A servo motor's rear end carries the sliding bearing, the feedback and both connectors.
- Datum: front joint face, z rearward, y up. The frame is 115 mm square, with a 102 mm bore 8 mm deep; O-ring 99 × 1.5 mm.
- Four M5×16 screws on a 114 mm circle at 45°, driven from inside, with bonded seals 9 mm wide and 1 mm thick under their heads.
- Bearing 35 × 10 mm at z −4 to 6, 115 N radial; wave washer behind it in a 2 mm gap.
- Tachogenerator: 52 mm rim seated at z 17, 45 mm windings to z 14.
- M3 threads at radius 29.5 mm, every 60° from 30°, faces at z 20.
- M4 threads at x, y = 0, 42 and 46, 0, faces at z 20.
- Two 10 mm grommets for a 6 mm wall, radius 39 mm, at 120° and 300°.
- Two upright receptacles at x ±19.5, z 25: tails 28.5 mm wide and 19 mm deep, M3 screws 29.4 mm square, 22 mm high, tops below y 100.
- Lid at z 52, M4 threads 100 × 50 mm apart.
- IP65; 1,500 a year.

So many posts and faces in one box call for a casting. A gravity die in A356 gives them nearly to shape, and turning and milling finish the fits.

A 6 mm wall divides winding from feedback, which suits the grommets. The bearing hub stands 5 mm forward of the joint and its seat runs back to a floor at z 8, leaving the washer its 2 mm. Behind the wall, a round nest takes the tachogenerator's rim in a 52 mm recess. The M3 posts grow out of the nest's side, and three webs stiffen the wall, two of them carrying the M4 posts.

The connector pad is 80 by 40 mm and 68 mm above the axis, so the receptacles stay well below 100 mm. About 15 mm of metal under its face keeps the M3 holes blind, with no leak into the room, while the tails pass through 29 mm holes. The frame screws pass outside the O-ring, so 10 mm spot faces inside give the bonded seals under their heads a flat seat. The outside has 0.6 degrees of draft toward the lid.

The part in FreeCAD (millimetres):

```python
"""Rear housing."""

import math
import FreeCAD as App
import Part
from FreeCAD import Vector

FRAME, CORNER_D = 115, 137
REAR_AT = 187
REAR_L = 52
REGISTER_D = 102
REGISTER_PLAY = 0.05
SPIGOT_D, SPIGOT_L, SPIGOT_BORE = REGISTER_D - REGISTER_PLAY, 7, 94
O_GROOVE_D = 99.7
O_GROOVE_W = 2
O_GROOVE_FROM = 2
LEAD_IN = 0.5
CLEARANCE = {3: 3.4, 4: 4.5, 5: 5.5}
PITCH = {3: 0.5, 4: 0.7, 5: 0.8, 6: 1}
CORE_DRAFT = 3
REAR_DRAFT, REAR_EDGE_R, PAD_EDGE_R = 0.6, 8, 2
PAD_W, PAD_TOP, PAD_FROM, PAD_TO, PAD_FOOT, PAD_FLANK, PAD_LEAN, PAD_ROOT_R = 80, 68, 5, 45, 42, 27, 6, 1.5
SOCKET_X, SOCKET_Z, SOCKET_HOLE = 19.5, 25, 29
REAR_WALL, REAR_ROOM, REAR_ROOM_D, ROOM_DRAFT = 6, 105, 128, 1.2
REAR_PCD, SPOT_D, SPOT_Z = 114, 10, 5
REAR_HUB_D, REAR_HUB_H, REAR_HUB_BACK, REAR_HUB_BORE, DISH_R = 46, 5, 12, 26, 1.5
NEST_D, NEST_BORE, NEST_TOP, NEST_FLOOR = 60, 49, 20, 17
POST_R, POST_D, PILLAR_ANGLES, CLEAT_ANGLES = 29.5, 8, (30, 150, 270), (90, 210, 330)
WEB_W, WEB_TOP, WEB_ANGLES = 11, 12, (0, 90, 180)
EARTH_POST, EARTH_POST_D, SOCKET_POST = (0, 42), 9, (46, 0)  # on two of the webs: for the earth lug and for the phase socket
GROMMET_R, GROMMET_HOLE, PHASE_GROMMET, THERMAL_GROMMET = 39, 10, 300, 120  # on opposite sides of the shaft
SMALL_THREAD, SMALL_DRILL, LID_THREAD, LID_DRILL = 8, 10.5, 11, 14
EARTH_THREAD = 9
EARTH_DRILL = 11.5
LID_SCREWS = (100, 50)
LID_BOSS_D = 14
REAR_SHRINK = 2 * REAR_L * math.tan(math.radians(REAR_DRAFT))
BASE_HOLES = 29.4
REAR_BEARING, REAR_BEARING_AT = (17, 35, 10, 22.8), 183
WAVE_GAP = 2
WAVE_AT = REAR_BEARING_AT + REAR_BEARING[2]
TACHO_D = 52
ORIGIN, X_AXIS, Z_AXIS = Vector(0, 0, 0), Vector(1, 0, 0), Vector(0, 0, 1)


def polar(r, angle):
    return r * math.cos(math.radians(angle)), r * math.sin(math.radians(angle))


def slope(angle):
    return math.tan(math.radians(angle))


def corners(pcd):
    return [polar(pcd / 2, 45 + 90 * k) for k in range(4)]


def grid(width, height):
    return [(x, y) for x in (-width / 2, width / 2) for y in (-height / 2, height / 2)]


def turned(points, rounds=()):
    """A solid of revolution about z from (diameter, z) points; rounds: (index of a point, radius)."""
    profile = [Vector(d / 2, 0, z) for d, z in points]
    radii = dict(rounds)
    bends = []
    for k, point in enumerate(profile):
        if k in radii:
            r = radii[k]
            back = (profile[k - 1] - point).normalize()
            ahead = (profile[(k + 1) % len(profile)] - point).normalize()
            half = back.getAngle(ahead) / 2
            middle = (back + ahead).normalize()
            reach = r / math.tan(half)
            bends.append((point + back * reach, point + middle * (r / math.sin(half) - r), point + ahead * reach))
        else:
            bends.append((point,))
    edges = []
    for k, bend in enumerate(bends):
        edges.append(Part.makeLine(bends[k - 1][-1], bend[0]))
        if len(bend) == 3:
            edges.append(Part.Arc(*bend).toShape())
    return Part.Face(Part.Wire(edges)).revolve(ORIGIN, Z_AXIS, 360)


def outline(arcs, z):
    """The closed wire at height z through arcs (x, y, radius, from angle, to angle), joined by lines."""
    bends = []
    for x, y, r, start, end in arcs:
        bends.append([Vector(x, y, z) + Vector(*polar(r, angle), 0) for angle in (start, (start + end) / 2, end)])
    edges = []
    for k, bend in enumerate(bends):
        if bends[k - 1][2].distanceToPoint(bend[0]) > 1e-6:
            edges.append(Part.makeLine(bends[k - 1][2], bend[0]))
        edges.append(Part.Arc(*bend).toShape())
    return Part.Wire(edges)


def swung(arcs, angle):
    """The arcs of an outline, turned about the origin."""
    c, s = polar(1, angle)
    return [(x * c - y * s, x * s + y * c, r, start + angle, end + angle) for x, y, r, start, end in arcs]


def clipped_square(side, corner_d, blend):
    """The arcs of a square with its corners clipped by a circle, three blended arcs to a corner."""
    near = side / 2 - blend
    far = math.sqrt((corner_d / 2 - blend) ** 2 - near ** 2)
    lean = math.degrees(math.atan2(far, near))
    corner = [(near, far, blend, 0, lean), (0, 0, corner_d / 2, lean, 90 - lean), (far, near, blend, 90 - lean, 90)]
    return [arc for k in range(4) for arc in swung(corner, 90 * k)]


def tapped(d, thread, drill):
    """The room of a blind tapped hole that runs along +z from its mouth."""
    core = d - PITCH[d]
    return turned([(0, 0), (d, 0), (d, thread), (core, thread), (core, drill), (0, drill + core / 2 * slope(20))])


def placed(hole, place, angle=180):
    """A hole turned about x and moved to its place: 180 runs along -z, 90 along -y."""
    return hole.rotated(ORIGIN, X_AXIS, angle).translated(Vector(*place))


def spigot_outline(face, way):
    """The outside of a spigot with its O-ring groove, from the joint face at z = face toward way."""
    steps = [(SPIGOT_D, 0), (SPIGOT_D, O_GROOVE_FROM), (O_GROOVE_D, O_GROOVE_FROM), (O_GROOVE_D, O_GROOVE_FROM + O_GROOVE_W),
             (SPIGOT_D, O_GROOVE_FROM + O_GROOVE_W), (SPIGOT_D, SPIGOT_L - LEAD_IN), (SPIGOT_D - 2 * LEAD_IN, SPIGOT_L)]
    return [(d, face + way * z) for d, z in steps]


def rear_mouth(inset=0):
    """The opening of the rear housing with the four bosses of the lid screws, drawn in by inset."""
    side, blend, boss = REAR_ROOM - 2 * inset, 2.2 - inset, LID_BOSS_D / 2 + inset
    x = side / 2 - blend
    bosses = []
    for y in (-LID_SCREWS[1] / 2, LID_SCREWS[1] / 2):
        bosses += [(x, y - boss - blend, blend, 0, 90), (LID_SCREWS[0] / 2, y, boss, 270, 90), (x, y + boss + blend, blend, -90, 0)]
    square = clipped_square(side, REAR_ROOM_D - 2 * inset, blend)
    return bosses + square[:6] + swung(bosses, 180) + square[6:]


def rear_outline(shrink=REAR_SHRINK):
    """The outline of the rear housing, drawn in by its draft; gasket and lid share that of the open end."""
    return clipped_square(FRAME - shrink, CORNER_D - shrink, REAR_EDGE_R)


def rear_skin(top=PAD_TOP):
    """The rear housing with its connector pad, solid."""
    skin = Part.makeLoft([outline(rear_outline(0), 0), outline(rear_outline(), REAR_L)], True, True)
    sections = []
    for y in (PAD_FOOT, top):
        x = PAD_W / 2 + (PAD_TOP - y) * slope(PAD_FLANK) - PAD_EDGE_R
        z = (PAD_TO - PAD_FROM) / 2 + (PAD_TOP - y) * slope(PAD_LEAN) - PAD_EDGE_R
        middle = (PAD_FROM + PAD_TO) / 2
        arcs = [(x, middle + z, PAD_EDGE_R, 0, 90), (-x, middle + z, PAD_EDGE_R, 90, 180),
                (-x, middle - z, PAD_EDGE_R, 180, 270), (x, middle - z, PAD_EDGE_R, 270, 360)]
        sections.append(outline(arcs, -y))
    pad = Part.makeLoft(sections, True, True).rotated(ORIGIN, X_AXIS, 90)
    skin = skin.fuse(pad)
    # the root of the pad: clear of both ends of the housing and of the top of the pad
    root = [e for e in skin.Edges
            if e.BoundBox.ZMin > 1 and e.BoundBox.ZMax < REAR_L - 1 and e.BoundBox.YMax < top - 1]
    return skin.makeFillet(PAD_ROOT_R, root)


def web(angle):
    """A drafted web from the nest out through the wall."""
    sections = []
    for z in (REAR_WALL, WEB_TOP):
        inset = (z - REAR_WALL) * slope(CORE_DRAFT)
        near, far, half = NEST_D / 2 - 3 + inset, NEST_D / 2 - 3 + FRAME / 2 - inset, (WEB_W + 1) / 2 - inset
        sections.append(Part.makePolygon([Vector(near, -half, z), Vector(far, -half, z), Vector(far, half, z),
                                          Vector(near, half, z), Vector(near, -half, z)]))
    return Part.makeLoft(sections, True, True).rotated(ORIGIN, Z_AXIS, angle)


def rear_room():
    """What the steel core leaves hollow in the rear housing: all but the nest of the tachogenerator, its posts and three webs."""
    room = Part.makeLoft([outline(rear_mouth((REAR_L - REAR_WALL) * slope(ROOM_DRAFT)), REAR_WALL), outline(rear_mouth(), REAR_L)], True, True)
    height = NEST_TOP - REAR_WALL
    foot = 2 * height * slope(CORE_DRAFT)
    nest = turned([(0, REAR_WALL), (NEST_D + foot, REAR_WALL), (NEST_D, NEST_TOP), (NEST_BORE, NEST_TOP), (NEST_BORE - 1, REAR_HUB_BACK), (0, REAR_HUB_BACK)], [(4, 1.5)])
    # the seam of the nest lies inside a post, those of the posts inside the nest
    room = room.cut(nest.rotated(ORIGIN, Z_AXIS, PILLAR_ANGLES[0]))
    post = Part.makeCone((POST_D + foot) / 2, POST_D / 2, height, Vector(-POST_R, 0, REAR_WALL))
    room = room.cut([post.rotated(ORIGIN, Z_AXIS, angle + 180) for angle in PILLAR_ANGLES + CLEAT_ANGLES]).removeSplitter()
    room = room.cut([web(angle) for angle in WEB_ANGLES]).removeSplitter()
    earth_post = Part.makeCone((EARTH_POST_D + foot) / 2, EARTH_POST_D / 2, height, Vector(*EARTH_POST, REAR_WALL))
    x, y = SOCKET_POST
    sections = []
    for d, z in ((POST_D + foot, REAR_WALL), (POST_D, NEST_TOP)):
        sections.append(outline([(x, y, d / 2, 90, 270), (x + 10, y, d / 2, -90, 90)], z))
    socket_post = Part.makeLoft(sections, True, True)
    room = room.cut([earth_post, socket_post]).removeSplitter()
    return room.makeFillet(1, [e for e in room.Edges if e.BoundBox.ZMax < REAR_WALL + 0.1])


def rear_bore():
    """The sliding seat of the rear bearing with the floor for the wave washer."""
    seat, floor = REAR_BEARING[1], WAVE_AT + WAVE_GAP - REAR_AT
    return [(seat + 2 * LEAD_IN, -REAR_HUB_H), (seat, LEAD_IN - REAR_HUB_H), (seat, floor), (REAR_HUB_BORE, floor), (REAR_HUB_BORE, REAR_HUB_BACK)]


def rear_front_face():
    """The milled dish inside the spigot: down to the bearing wall and up to the hub."""
    return [(SPIGOT_BORE, -SPIGOT_L), (SPIGOT_BORE, 0), (REAR_HUB_D, 0), (REAR_HUB_D, -REAR_HUB_H)]


def grommet_places():
    return [polar(GROMMET_R, angle) for angle in (PHASE_GROMMET, THERMAL_GROMMET)]


def base_screws():
    """Where the screws of both receptacles stand on the pad, as (x, z)."""
    return [(side * SOCKET_X + x, SOCKET_Z + z) for side in (1, -1) for x, z in grid(BASE_HOLES, BASE_HOLES)]


small_hole, lid_hole, earth_hole = tapped(3, SMALL_THREAD, SMALL_DRILL), tapped(4, LID_THREAD, LID_DRILL), tapped(4, EARTH_THREAD, EARTH_DRILL)
spigot = turned([(0, 1), (SPIGOT_D, 1), *spigot_outline(0, -1)[1:], *rear_front_face(), (0, -REAR_HUB_H)], [(9, DISH_R), (10, DISH_R)])
rear = rear_skin().fuse(spigot).removeSplitter()
rear = rear.cut(rear_room())
rear = rear.cut(turned([(0, -REAR_HUB_H), *rear_bore(), (0, REAR_HUB_BACK)]))
rear = rear.cut(turned([(0, NEST_FLOOR), (TACHO_D, NEST_FLOOR), (TACHO_D, NEST_TOP - LEAD_IN), (TACHO_D + 2 * LEAD_IN, NEST_TOP), (0, NEST_TOP)]))

holes = []
for x, y in corners(REAR_PCD):
    hole = Part.makeCylinder(CLEARANCE[5] / 2, REAR_WALL, Vector(x, y, 0))
    spot = Part.makeCylinder(SPOT_D / 2, REAR_WALL - SPOT_Z + 1, Vector(x, y, SPOT_Z))
    holes.append(hole.fuse(spot))
for x, y in grommet_places():
    holes.append(Part.makeCylinder(GROMMET_HOLE / 2, REAR_WALL, Vector(x, y, 0)))
for angle in PILLAR_ANGLES + CLEAT_ANGLES:
    holes.append(placed(small_hole, (*polar(POST_R, angle), NEST_TOP)))
for x, y in (EARTH_POST, SOCKET_POST):
    holes.append(placed(earth_hole, (x, y, NEST_TOP)))
for x, y in grid(*LID_SCREWS):
    holes.append(placed(lid_hole, (x, y, REAR_L)))
for side in (1, -1):
    holes.append(Part.makeCylinder(SOCKET_HOLE / 2, PAD_TOP - REAR_ROOM / 2 + 2, Vector(side * SOCKET_X, PAD_TOP, SOCKET_Z), Vector(0, -1, 0)))
for x, z in base_screws():
    holes.append(placed(small_hole, (x, PAD_TOP, z), 90))

result = rear.cut(holes).removeSplitter()
Part.show(result)
```
